- Job: holds a sensor magnet still on the axis of a robot joint, while the link and its sensor turn round it.
- Datum: the free end of a fixed steel stem of 2.5 mm, z = 0, with z toward the sensor.
- Stem: has a flat 0.3 mm deep over its last 8 mm, which sets the joint's zero.
- Magnet: 6 mm across, 3 mm high, magnetised across, sitting on the stem's end. The sensor's face is at z 4.5.
- Around it turn a bore of 11 mm, up to z 0 in one joint and z -2 in the other, and one of 9.4 mm from there to z 6, which may steady it.
- Access: a 2.2 mm radial hole at z -4.2, for a key, in one position of the joint. The holder must come off for service and go back to the same zero.
- Load: light rubbing only. Grease and a warm motor are near.
- 200 a year.

Whatever holds the magnet must not be magnetic and must take a small thread, so I turn it from 6061 aluminium.

The cup is 9 mm across. That leaves 0.2 mm all round in the link's 9.4 mm bore, which steadies the long stem. It is 11 mm long: 8 mm over the stem's flat and 3 mm for the magnet. The stem's hole is 2.6 mm, and the magnet is glued in a 6.1 mm seat with its face flush at z 3, 1.5 mm from the sensor.

An M3 cross thread at z -4.2 lines up with the key hole. A set screw 3 mm long presses on the flat and ends 3.95 mm from the axis, inside the cup's 4.5 mm radius, so nothing catches as the link turns. The flat brings the cup back to the same angle after service.

Bar turning gives the outside and the stem's hole. The magnet's seat is cut from the other end, and the cross hole is drilled in a jig.

The model, in CadQuery:

```python
"""Magnet cup. Held on the stem's flat by a set screw of non-magnetic stainless steel. The stem ends at its magnet, and the link's bore steadies it.
The stem's free end, z = 0 in the brief, lies at z = 44 here; z runs toward the sensor in both"""

import cadquery as cq

LEAD = 0.5
MAGNET_H = 3
MAGNET_SEAT_D = 6.1
RING_SCREW_Z = 39.8
STEM_HOLE = 2.6
STEM_END = 44
CUP_D = 9
CUP_Z = 36

top = STEM_END + MAGNET_H
cup = (
    cq.Workplane("XY", origin=(0, 0, CUP_Z))
    .circle(CUP_D / 2)
    .circle(STEM_HOLE / 2)
    .extrude(top - CUP_Z)
    .faces("<Z")
    .edges()
    .chamfer(LEAD)
    .faces(">Z")
    .workplane()
    .hole(MAGNET_SEAT_D, MAGNET_H)
)
screw_hole = (
    cq.Workplane("YZ", origin=(0, 0, RING_SCREW_Z))
    .circle(3 / 2)
    .extrude(CUP_D, both=True)
)

result = cup.cut(screw_hole)
```
